A prosthetic index finger has a plastic skin; this part inside it carries the force, and also drives the thumb. Datum: the knuckle axis; angles run from the hand's length toward the palm.
- Shaft: a 6 mm hexagon, to be gripped without play. Two of its flats stand square to the hand's length.
- Finger skin: about 18 mm thick at the knuckle and 15 mm at 40 mm out, 17 mm wide, leaning 2 degrees to the palm at its root. Tip 68 mm from the axis.
- Thumb link: its 3 mm pin seat lies 9.5 mm from the axis at 80 degrees.
- The link is 1.5 mm thick and runs 0.3 mm beside this part, so that face must be flat.
- Loads: 130 N at the fingertip, when the drive's clutch slips; or 1,100 N from the link, when only the thumb is blocked.
- Damp air. 200 a year.

Blade and crank lie in one plane, so a plate is enough: 3 mm 42CrMo4, bought quenched and tempered and cut by laser, with the hexagon broached, the hole for the link's pin drilled and reamed for a press fit, and nickel plating against damp.

The hub has a 7 mm radius round the hexagon, which is 5.98 mm across flats for a press fit on the shaft. From there a blade tapers from 6.8 mm deep at 10 mm out to 4.4 mm at 32 mm, because the bonded skin takes over more of the load toward the tip. At 10 mm, 130 N x 58 mm is 7.5 N m on 23 mm3, or 330 MPa. Plastic could not carry this on a 6 mm hexagon. Past 34 mm the finger's skin is thick enough alone.

The thumb's crank is part of the same plate, so no joint can slip between finger and thumb. It is 6.6 mm wide and leaves 1.8 mm round the 3 mm hole. At the hub's edge 1,100 N x 2.5 mm gives about 125 MPa. The link also pulls beside the plate, 2.55 mm from its middle, and so twists the crank: 1,100 N x 2.55 mm is 2.8 N m on 15 mm3 in torsion, or 190 MPa of shear. The pull itself adds up to 80 MPa of shear, and the 270 MPa together weigh as much as 470 MPa of tension. Quenched and tempered, the steel yields above 650 MPa and carries the 470 MPa.

The model, in FreeCAD:

```python
"""Index core."""

import math
import FreeCAD as App
import Part
from FreeCAD import Vector

END_HEX = 6
HEX_GRIP = 0.02
CORE_T, CORE_HUB, CORE_WAIST, CORE_TIP = 3, 7, (10, 3.4), (32, 2.2)
CRANK = (9.5, 80)
LINK_PIN_PRESS = 3


def polar(radius, angle):
    return Vector(radius * math.cos(math.radians(angle)), radius * math.sin(math.radians(angle)), 0)


def hexagon(flats, turn=0):
    radius = flats / 2 / math.cos(math.radians(30))
    corners = [polar(radius, turn + 60 * i) for i in range(6)]
    return Part.Face(Part.makePolygon(corners + corners[:1]))


def round_ended(corners, end, nose):
    """A face through these corners, closed by a round nose at x = end."""
    sides = Part.makePolygon([Vector(x, y, 0) for x, y in corners])
    arc = Part.Arc(Vector(end, -nose, 0), Vector(end + nose, 0, 0), Vector(end, nose, 0))
    return Part.Face(Part.Wire(sides.Edges + [arc.toShape()]))


def blade_sketch(hub, slope, tip=CORE_TIP):
    (waist, half), (end, nose) = CORE_WAIST, tip
    corners = [(end, nose), (waist, half), (0, hub - 1), (0, -hub + 1), (waist, -half), (end, -nose)]
    return round_ended(corners, end, nose).rotated(Vector(0, 0, 0), Vector(0, 0, 1), slope)


def crank_sketch(reach, angle, width):
    half = width / 2
    corners = [(reach, half), (0, half), (0, -half), (reach, -half)]
    return round_ended(corners, reach, half).rotated(Vector(0, 0, 0), Vector(0, 0, 1), angle)


BLADE_SLOPE = 2

slope = BLADE_SLOPE
flats = END_HEX
up = Vector(0, 0, CORE_T)

core = Part.makeCylinder(CORE_HUB, CORE_T)
core = core.fuse(blade_sketch(CORE_HUB, slope).extrude(up))
core = core.fuse(crank_sketch(*CRANK, 6.6).extrude(up)).removeSplitter()
core = core.cut(hexagon(flats - HEX_GRIP, 30).extrude(up))
core = core.cut(Part.makeCylinder(LINK_PIN_PRESS / 2, CORE_T, polar(*CRANK)))

result = core
Part.show(result)
```
